- Covers one half of a tiller's rotor, stops thrown soil and stones, and ties two cross beams together.
- Datum: rotor axis at the machine's middle; x to the rear, z up.
- Front beam: back face at x −150, from z 178 to 218.
- Rear beam: front face at x 135, from z 200 to 250.
- Sideways: the gear case reaches 52 mm from the middle; the end cheek's inner face is at 634 mm.
- Above the left half: the motor adapter's round flange, 136 to 150 mm from the middle, comes down to z 239 at x 0.
- Blade tips sweep a radius of 195 mm at 5 m/s. Keep at least 30 mm clear of them.
- Wet soil and straw underneath.
- The maker's deburring machine takes parts up to 300 mm long.
- 400 a year.

A flat sheet between the beams would pass only 27 mm over the blade tips. One bend of about 12° cures that. The crest lies 50 mm ahead of the axis and 232 mm up. The tips then pass 38 mm under the rear slope and 42 under the front one. It can't go much higher: the sheet's top passes 3 mm under the motor adapter's flange.

I use 3 mm S235, laser-cut and folded once. It welds easily to both beams and is thick enough to take stones. The front edge meets the beam's back 7 mm below its top, and the rear edge lies 11 mm below the top of its beam, so both have a corner for the weld.

The sheet is 580 mm wide: from the cheek to 54 mm from the middle, 2 mm clear of the gear case.

That is too long for the deburring machine, so all open edges are broken 0.3 mm by hand.

CAD program (FreeCAD, mm):

```python
"""Tiller hood. x and z are from the rotor's axis; y is from the hood's own middle, which lies 344 from the machine's."""

import FreeCAD as App
import Part
from FreeCAD import Vector

EDGE_BREAK = 0.3  # on the open cut edges of panels and plates over 300 long; smaller plates are tumbled
TILLER_Y = 650
SIDE_PLATE_T = 6
CHEEK_T = 10
TILLER_HOOD_T = 3
TILLER_INSIDE = TILLER_Y - SIDE_PLATE_T - CHEEK_T
FRONT_BEAM, FRONT_BEAM_AT, REAR_BEAM, REAR_BEAM_AT = (40, 40, 4), (-170, 198), (50, 50, 4), (160, 225)
HOOD_CREST = (-50, 232)  # the blades pass 38 under the hood, and the gap opens again toward the front beam
HOOD_GAP = 54


def folded(path, t, radius, y):
    """The section of a folded sheet with one bend, at y: its lower face follows path, and the metal lies above it."""
    start, crest, end = [Vector(x, y, z) for x, z in path]
    a, b = (crest - start).normalize(), (end - crest).normalize()
    up_a, up_b = Vector(-a.z, 0, a.x), Vector(-b.z, 0, b.x)
    middle = (up_a + up_b).normalize()
    center = crest - middle * (radius / middle.dot(up_a))
    outer = radius + t

    near_a, near_b = center + up_a * radius, center + up_b * radius
    far_a, far_b = center + up_a * outer, center + up_b * outer
    edges = [
        Part.LineSegment(start, near_a),
        Part.Arc(near_a, center + middle * radius, near_b),
        Part.LineSegment(near_b, end),
        Part.LineSegment(end, end + up_b * t),
        Part.LineSegment(end + up_b * t, far_b),
        Part.Arc(far_b, center + middle * outer, far_a),
        Part.LineSegment(far_a, start + up_a * t),
        Part.LineSegment(start + up_a * t, start),
    ]
    return Part.Face(Part.Wire([edge.toShape() for edge in edges]))


def square_rims(panel):
    """The cut edges that are still square, on both faces of the sheet."""
    rims = []
    for edge in panel.Edges:
        across_sheet = abs(edge.Length - TILLER_HOOD_T) < 1e-4
        along_bend = abs(edge.Length - TILLER_HOOD_W) < 1e-4 and abs(edge.CenterOfMass.x - HOOD_CREST[0]) < 10
        if not across_sheet and not along_bend:
            rims.append(edge)
    return rims


FRONT_BEAM_TOP, REAR_BEAM_TOP = FRONT_BEAM_AT[1] + FRONT_BEAM[1] / 2, REAR_BEAM_AT[1] + REAR_BEAM[1] / 2
FRONT_BEAM_BACK = FRONT_BEAM_AT[0] + FRONT_BEAM[0] / 2
REAR_BEAM_FRONT = REAR_BEAM_AT[0] - REAR_BEAM[0] / 2
TILLER_HOOD_W = TILLER_INSIDE - HOOD_GAP
TILLER_HOOD_PATH = [(FRONT_BEAM_BACK + 0.75, FRONT_BEAM_TOP - 10), HOOD_CREST, (REAR_BEAM_FRONT, REAR_BEAM_TOP - 14)]

hood = folded(TILLER_HOOD_PATH, TILLER_HOOD_T, 6, -TILLER_HOOD_W / 2).extrude(Vector(0, TILLER_HOOD_W, 0))
hood = hood.makeChamfer(EDGE_BREAK, square_rims(hood))

result = hood
Part.show(result)
```
